A toy beetle of 8 g is driven only by a spinning weight, which pulls with 0.23 N in every direction across the body, 167 times a second. This piece stands it on the table and turns that shaking into forward travel.

Datum: x from the centreline, y from the tail, z from this piece's face toward the feet, in mm.

- Speed: 50 mm/s or more, head first, on a smooth table.
- The housing passes through: 9.0 wide at z 0, from y 2.0 to 41.2. Above the face it is 11.2 wide.
- The housing's switch knob reaches z 6.8 and must stay 1.5 clear of the table.
- The shell behind has pegs 1.5 in diameter and 1.7 tall, at x ±5.9, y 15.1 and x ±5.1, y 33.8. They must hold this piece.
- Pack pocket: 52 long, 19 wide.
- Carries the beetle's face and feelers.
- Yearly need: 300,000.

Travel comes from legs that bend backward under load and slide after the body when unloaded, so the whole piece is a soft TPE of 70 Shore A. It is injection moulded in one shot, and the curved legs are stripped from the core while warm.

Twelve legs in two rows share a peak of 0.23 + 0.08 N, or 26 mN each. Each foot stands 1.8 mm behind its root, so about 5.8 mN bends the leg. Tapering from 1.9 to 1.5 mm over 8 mm, it gives about 0.5 mm. Times 167 a second that is 80 mm/s before slip; the real speed is to be tested.

The feet reach z 8.6, which is 1.8 mm past the knob. The frame is 1.8 mm thick, just over the pegs' length, and its 1.2 mm holes grip them. At the front pair the head's dish leaves only about 1.2 mm to grip, and those pegs stand about 0.5 mm out of its floor. The window clears the housing by 0.025 mm a side. The antennae taper from 1.0 to 0.4 mm and end blunt so that they fill.

CAD program (CadQuery, mm):

```python
"""Leg frame. Soft frame with twelve legs, the dished head, its lips and the antennae."""

import math
import cadquery as cq

HEIGHT = 17  # crown of the back to the feet
FACE = 8.4  # the frame's face above the crown
WALL = 1  # of the housing above the face
PLAY = 0.1  # a side, between mouldings and round what they hold
SHUT_DRAFT = 3  # where the mould's halves slide on each other
FRAME_T = 1.8
FRAME_WAIST = 0.5  # the widest line, and the antennae, lie this far behind the face
FRAME_EDGE = ((0, 0.1), (-FRAME_WAIST, 0), (-1.1, 0.1), (-FRAME_T, 0.4))  # height, inset
ABDOMEN = ((0, 0.1), (2.5, 0.5), (4.8, 1.9), (6.5, 4.2), (7.7, 8), (8.2, 13), (8.2, 19), (7.9, 25), (7.45, 30), (6.1, 32.8), (3.3, 35), (0, 35.7))
HEAD = ((0, 30.6), (3.2, 31.2), (5.8, 32.7), (7.4, 34.6), (7.9, 36.8), (7.4, 39.2), (6.1, 41.2), (4.4, 42.9), (2.4, 43.8), (0, 43.9))
LIP_X, LIP_Y, LIP_W, LIP_L = 1.3, 43.4, 3.4, 1.8  # two oval lips with a notch between them
DISH = ((0, 32), (3, 32.2), (5.4, 33), (7.1, 34.8), (7.6, 36.8), (7.1, 39.1), (5.8, 41), (4.2, 42.6), (2.3, 43.3), (0, 43.4))
DISH_CROWN = (1, 0.62, 1.8, 1.8, 0.2, 0.5)
ANTENNA = ((2.2, 43.2), (3, 45.3), (4.8, 46.1))  # root, bend, tip
ANTENNA_D = (1, 0.9, 0.8, 0.65, 0.4)  # root to tip; the tip is blunt so that it fills
LEG_X = (6.8, 6.9, 6.9, 6.7, 6.5, 6.2)
LEG_Y, LEG_PITCH = 8.6, 4.4
LEG_D = (1.9, 1.9, 1.8, 1.65, 1.5)  # root to foot
LEG_TRAIL = 1.8  # the foot stands this far behind the root
LEG_KNEE = 0.2  # and the middle of the leg this far
LEG_LEAN = 2.5  # degrees toward the belly
PEGS = ((5.9, 15.1), (5.1, 33.8))  # the back's pegs, each with its mirror image
PEG_D = 1.5
PEG_GRIP = 0.3  # the frame's holes are this much smaller
MARK_X, MARK_Y, MARK_D, MARK_H = 5, 4.6, 2, 0.1  # round ejector marks beside the tail
EYE_X, EYE_Y, EYE_D = 3.9, 40.6, 3  # round pads in the dish, as high as the marks are deep
CAPSULE = ((0, 0.9), (2, 1.1), (3.7, 1.8), (4.8, 3.1), (5.4, 5.2), (5.6, 9), (5.6, 15), (5.45, 21), (5.15, 27), (4.9, 33), (4.75, 37.6), (4.35, 40), (3.3, 41.5), (1.7, 42.15), (0, 42.3))
LAP = 1  # the housing's narrow part reaches this far above the face, inside the wide part
CHASSIS_DRAFT = 0.6
TOE_H = HEIGHT - FACE - LEG_D[-1] / 2  # middle of each leg's ball end
LEGS = [(side * x, LEG_Y + k * LEG_PITCH) for side in (1, -1) for k, x in enumerate(LEG_X)]
PEG_PLACES = [(side * x, y) for side in (1, -1) for x, y in PEGS]
FAR = 60  # beyond every piece
DOME_STEPS = 14


def slope(degrees):
    return math.tan(math.radians(degrees))


def outline(half, z, inset=0, width=1, tail=0, nose=0):
    """A smooth, symmetric outline at height z: moved in by inset, narrowed to a share of its width, and drawn in at both ends."""
    ring = [cq.Vector(x, y, 0) for x, y in (*half, *((-x, y) for x, y in half[-2:0:-1]))]
    run = [0.0]
    for a, b in zip(ring, ring[1:] + ring[:1]):
        run.append(run[-1] + (b - a).Length)
    rim = cq.Edge.makeSpline(ring, periodic=True, parameters=run)
    ring = [p + cq.Vector(0, 0, inset).cross(rim.tangentAt(t, mode="parameter")) for p, t in zip(ring, run)]
    first, last = half[0][1] + inset, half[-1][1] - inset
    stretch = 1 - (tail + nose) / (last - first)
    points = [cq.Vector(p.x * width, first + tail + (p.y - first) * stretch, z) for p in ring]
    return cq.Wire.assembleEdges([cq.Edge.makeSpline(points, periodic=True, parameters=run)])


def dome(half, crown, base=0, way=1):
    """A dome on an outline, lofted through sections that follow its crown."""
    height, flat, tail, nose, lean, full = crown
    profile = cq.Edge.makeBezier([cq.Vector(*p, 0) for p in ((0, 0), (lean, full), (1 - full, 0.985), (1, 1))])
    rows = [profile.positionAt(k / DOME_STEPS) for k in range(DOME_STEPS + 1)]
    sections = [outline(half, base + way * row.y * height, 0, 1 - row.x * (1 - flat), row.x * tail, row.x * nose) for row in rows]
    return cq.Workplane(obj=cq.Solid.makeLoft(sections))


def drafted(half, levels, ruled=True):
    """An outline carried through levels of (height, inset)."""
    return cq.Workplane(obj=cq.Solid.makeLoft([outline(half, z, inset) for z, inset in levels], ruled))


def horn(points, diameters):
    """A round, tapering limb along the arc through three points, with a ball end."""
    path = cq.Edge.makeThreePointArc(*(cq.Vector(*p) for p in points))
    places = [
        cq.Plane(origin=path.positionAt(t), xDir=path.normal(), normal=path.tangentAt(t))
        for t in (k / (len(diameters) - 1) for k in range(len(diameters)))
    ]
    limb = cq.Solid.makeLoft([cq.Workplane(place).circle(d / 2).val() for place, d in zip(places, diameters)])
    ball = cq.Workplane(places[-1]).sphere(diameters[-1] / 2, angle1=0, angle2=90)
    return cq.Workplane(obj=limb).union(ball)


def chassis_inset(z):
    return WALL + PLAY + (LAP - z) * slope(CHASSIS_DRAFT)


def head_dish():
    """The hollow in the head, less its two round pads."""
    cone = cq.Solid.makeCone(
        EYE_D / 2,
        EYE_D / 2 + FRAME_T * slope(SHUT_DRAFT),
        FRAME_T,
        pnt=cq.Vector(EYE_X, EYE_Y, 0),
        dir=cq.Vector(0, 0, -1),
    )
    pad = cq.Workplane(obj=cone).cut(dome(DISH, DISH_CROWN, MARK_H, -1))
    return dome(DISH, DISH_CROWN, way=-1).cut(pad).cut(pad.mirror("YZ"))


def frame_window():
    return drafted(CAPSULE, [(z, chassis_inset(z) - PLAY / 4) for z in (LAP, -FRAME_T - LAP)])


leg = horn([(0, 0, -FRAME_WAIST / 2), (0, -LEG_KNEE, TOE_H / 2), (0, -LEG_TRAIL, TOE_H)], LEG_D)
lip = cq.Workplane(
    obj=cq.Solid.makeLoft(
        [
            cq.Workplane(origin=(LIP_X, LIP_Y, z)).ellipse(LIP_W / 2 - inset, LIP_L / 2 - inset).val()
            for z, inset in FRAME_EDGE
        ]
    )
)
frame = (
    drafted(ABDOMEN, FRAME_EDGE, ruled=False)
    .union(drafted(HEAD, FRAME_EDGE, ruled=False))
    .union(lip)
    .union(lip.mirror("YZ"))
)
for side in (1, -1):
    frame = frame.union(horn([(side * x, y, -FRAME_WAIST) for x, y in ANTENNA], ANTENNA_D))
frame = frame.cut(head_dish()).cut(frame_window())

marks = cq.Workplane().pushPoints([(MARK_X, MARK_Y), (-MARK_X, MARK_Y)]).circle(MARK_D / 2).extrude(MARK_H, both=True)
peg_holes = cq.Workplane().pushPoints(PEG_PLACES).circle((PEG_D - PEG_GRIP) / 2).extrude(FAR / 2, both=True)
frame = frame.cut(marks).cut(peg_holes)

for x, y in LEGS:
    lean = cq.Location(cq.Vector(x, y, 0), cq.Vector(0, 1, 0), -math.copysign(LEG_LEAN, x))
    frame = frame.union(cq.Workplane(obj=leg.val().moved(lean)))

result = frame
```
